The pilot of a narrow open boat steers and works the controls at one panel across the cockpit. Datum: the centre line at the deck's underside.

- The hull's inner sides are 343 mm either side of the datum. They close in by 4 degrees going down and curve further in below 290 mm.
- A shelf 22 mm wide and 9 mm deep runs along each side, directly under the deck.
- The helm's axis is 235 mm below the datum. Its 40 mm boss comes through from the front, and its 130 mm flange has four M6 threads on a 100 mm circle. The wheel is 280 mm across.
- Five controls fit standard 22 mm panel holes: a 150 x 90 mm display, stop button, lanyard switch, key switch and throttle. Their threads are 22 mm long, for a 6 mm nut behind the panel.
- The sole is 626 mm below the datum; legs pass underneath.
- Steering puts 700 N on the helm.
- Salt spray. One a year.

A flat panel bonded to the hull sides can carry the helm without a separate bracket. I cut it from 9 mm marine plywood by laser, which follows the curved sides at no extra cost for one piece, then sand the char off its edges and paint it, all but the edges that are bonded. The four helm holes are drilled.

- **Height:** the lower edge is 325 mm down. That backs the whole helm flange with 25 mm to spare and leaves 301 mm above the sole for legs. The wheel's rim hangs 50 mm lower, so under it they have 251 mm.
- **Corners:** notched to pass the shelves.
- **Helm:** a 40.4 mm hole for the boss and four of 6.6 mm. 700 N shared by four screws presses the wood at about 3 MPa.
- **Controls:** 22.3 mm holes. The display sits on the centre line, its middle 35 mm above the wheel's rim. The others are 230 mm out, where a hand reaches them clear of the 140 mm rim radius, with the throttle to port and the three switches to starboard.

CAD program (FreeCAD, mm):

```python
"""Dashboard. x runs to port and y up, with the brief's datum at y = 2195; z = 0 is the face toward the pilot."""

import math
import FreeCAD as App
import Part
from FreeCAD import Vector

HULL_SKIN, HULL_CORE = 1, 8
HULL_WALL = 2 * HULL_SKIN + HULL_CORE
HULL = dict(sheer=2195, rows=[
    (-2900, -36, 1421, 45, 0.8), (-2735, 2, 1420, 60, 0.9), (-2000, 145, 1417, 250, 2.8), (-1000, 275, 1416, 440, 3.9), (-300, 329, 1416, 490, 4),
    (400, 355, 1417, 490, 4), (1500, 365, 1422, 450, 4), (3400, 350, 1436, 400, 4), (3900, 345, 1441, 390, 4), (5400, 325, 1456, 350, 4)])
DEADRISE, FOREFOOT = 30, 12  # rise of the bottom toward the bilge; least width of the bilge at the stem
FRAME_FIT = 0.06
PLY = 9
INWALE_W = 22  # a ledge for the deck's glue
DASH_Y = 330
DASH_BOTTOM = 1870
HELM_Z = 1960
HELM_PCD = 100
DASH_HOLES = {"Display": (0, 2135), "Stop button": (-230, 2120), "Lanyard switch": (-230, 2030), "Main switch": (-230, 1940), "Throttle": (230, 2030)}
X = Vector(1, 0, 0)


def circle_of(pcd, count, start=0):
    return [(pcd / 2 * math.cos(a), pcd / 2 * math.sin(a)) for a in (math.radians(start + 360 * k / count) for k in range(count))]


def faired(rows, at):
    """The values of a table between its rows, on a curve that never overshoots them."""
    rates = [[(v - u) / (b[0] - a[0]) for u, v in zip(a, b)] for a, b in zip(rows, rows[1:])]
    slopes = [rates[0], *([2 * p * q / (p + q) if p * q > 0 else 0 for p, q in zip(a, b)] for a, b in zip(rates, rates[1:])), rates[-1]]
    k = max(0, min(len(rows) - 2, sum(row[0] <= at for row in rows) - 1))
    h = rows[k + 1][0] - rows[k][0]
    t = (at - rows[k][0]) / h
    return [(1 + 2 * t) * (1 - t) ** 2 * a + t * (1 - t) ** 2 * h * p + t * t * (3 - 2 * t) * b + t * t * (t - 1) * h * q
            for a, b, p, q in zip(rows[k], rows[k + 1], slopes[k], slopes[k + 1])][1:]


def girth(hull, sizes, inset=0.0):
    """Half a section, inset from the skin: keel, corner and top of the bilge's parabola, and the sheer."""
    half, keel, bilge, flare = sizes
    b, c, d = (Vector(half - math.tan(math.radians(flare)) * (hull["sheer"] - z), z, 0) for z in (keel + DEADRISE, keel + bilge, hull["sheer"]))
    a = Vector(min(0, b.x - FOREFOOT) - 3, keel, 0)
    bottom, side = (Vector(-way.y, way.x, 0).normalize() for way in (b - a, c - b))
    return a + bottom * inset, b + (bottom + side) * (inset / (1 + bottom.dot(side))), c + side * inset, d + X * (inset / side.x)


def inside_x(hull, y, z):
    """Half breadth, above the bilge, of a square edge that is bonded to the skin at that height."""
    a, b, c, d = girth(hull, faired(hull["rows"], y), HULL_WALL + FRAME_FIT)
    return c.x + (d.x - c.x) * (z - c.y) / (d.y - c.y)


def frame_outline(hull, y, thick, inset=FRAME_FIT):
    """Half the inside of a hull, as wide as both faces of a frame allow."""
    both = list(zip(*(faired(hull["rows"], face) for face in (y - thick, y))))
    a, b, c, d = girth(hull, (min(both[0]), *map(max, both[1:])), HULL_WALL + inset)
    bilge = Part.BezierCurve()
    bilge.setPoles([a, b, c])
    rest = Part.makePolygon([c, d, Vector(a.x, d.y, 0), a])
    return Part.Face(Part.Wire([bilge.toShape()] + rest.Edges))


def inwale_notch(hull, y, thick):
    """Room for the shelf under the deck."""
    z = hull["sheer"] - PLY
    root = min(inside_x(hull, face, z) for face in (y - thick, y)) - INWALE_W - FRAME_FIT
    return Part.makeBox(2 * INWALE_W, 2 * PLY, 3 * thick, Vector(root, z, -thick))


def rounds(d, *spots):
    return [Part.makeCylinder(d / 2, 3 * PLY, Vector(x, y, -PLY)) for x, y in spots]


half = frame_outline(HULL, DASH_Y, PLY).extrude(Vector(0, 0, PLY))
half = half.common(Part.makeBox(500, 500, 3 * PLY, Vector(0, DASH_BOTTOM, -PLY)))
half = half.cut(inwale_notch(HULL, DASH_Y, PLY))
dash = half.fuse(half.mirror(Vector(0, 0, 0), X)).removeSplitter()

holes = rounds(22.3, *DASH_HOLES.values())  # IEC 60947-5-1 panel holes
holes += rounds(40.4, (0, HELM_Z))
holes += rounds(6.6, *[(x, HELM_Z + z) for x, z in circle_of(HELM_PCD, 4, 45)])
dash = dash.cut(holes)

result = dash
Part.show(result)
```
